Every wheel of a small floor robot needs a grip on smooth hard floors, whether it drives or only follows. The wheel's axis is 14 mm above the floor. The hub is 23 mm across and 8 mm wide, and round its middle plane stand six equally spaced lugs, each 5 mm long, about 2 mm wide and 0.6 mm high. The tyre must not creep or come off, and is fitted by hand without glue. A wheel carries up to 1.3 N at 135 rpm. The two following wheels run in pockets with a radius of 15.5 mm and a width of 11 mm. The two driving wheels have less room: the ceiling is 15 mm above their axis, and the side of the carrier between them is 4.5 mm from each hub's middle plane. Each robot has four wheels, so 400,000 tyres a year.

Grip without glue points to natural rubber, pressed in a mould and stretched on. The seat is 22.5 mm across for a 23 mm hub, a stretch of about 2%, which holds the tyre tight and can still be fitted by hand. Six pockets in the seat take the hub's lugs: their ends stop it creeping round, and their sides stop it walking off.

The axle's height sets the outside at 28 mm. Only the middle 3 mm of the width is at full diameter; the edges fall away. Twenty grooves, 0.6 mm deep, run across the tread. Where a groove lies over a lug pocket, 1.3 mm of rubber remains.

At 8 mm it is as wide as the hub and leaves 1.5 mm to each side of a following wheel's pocket, but only 0.5 mm between a driving wheel and the carrier. Stretched on the hub, the tread stands about 14.2 mm from the axis, which leaves 0.8 mm under the driving wheels' ceiling. It also lifts the axis about 0.2 mm above its 14 mm. To put that right, the outside must be moulded at 27.6 mm, which still leaves 1.1 mm of rubber between a groove and a lug pocket. The mould parts in the middle of the tread, where the section is widest.

The model, in build123d:

```python
"""Tyre, about its own axis: z here, level in the robot. Its middle plane is z = 0."""

import functools
from build123d import *

WHEEL_D = 28
WHEEL_W = 8
HUB_D = 23
TREADS = 20
LUGS = 6
STRETCH = 0.5
CUT = Mode.SUBTRACT


def polygon(points, r=0):
    with BuildSketch(mode=Mode.PRIVATE) as outline:
        with BuildLine():
            Polyline(*points, close=True)
        make_face()
        if r:
            fillet(outline.vertices(), r)
    return outline.sketch


def turned(points, mode=Mode.ADD):
    """A section of (radius, height) points, revolved about z."""
    revolve(Plane.XZ * polygon(points), Axis.Z, mode=mode)


def rim_lugs(play=0):
    """The lugs round a hub, which key its tyre and keep it on."""
    r = HUB_D / 2
    with BuildPart(mode=Mode.PRIVATE) as lugs:
        turned([(r - 0.8, -1.2 - play), (r + 0.55, -0.8 - play), (r + 0.6, 0), (r + 0.55, 0.8 + play), (r - 0.8, 1.2 + play)])
        with BuildSketch(Plane.XY.offset(-2)):
            with PolarLocations(r, LUGS):
                Rectangle(4, 5 + 2 * play)
        extrude(amount=4, mode=Mode.INTERSECT)
    return lugs.solids()


@functools.cache
def make_tyre():
    r, seat, w = WHEEL_D / 2, (HUB_D - STRETCH) / 2, WHEEL_W / 2
    half = [(seat, w), (r - 0.9, w), (r - 0.2, w - 1), (r, 1.5)]
    with BuildPart() as tyre:
        turned([*half, *[(x, -z) for x, z in half[::-1]]])
        add(rim_lugs(0.05), mode=CUT)
        with BuildSketch(Plane.XY.offset(-w)):
            with PolarLocations(r + 0.2, TREADS, 180 / TREADS):
                Circle(0.8)
        extrude(amount=WHEEL_W, mode=CUT)
    return tyre.part


result = make_tyre()
```
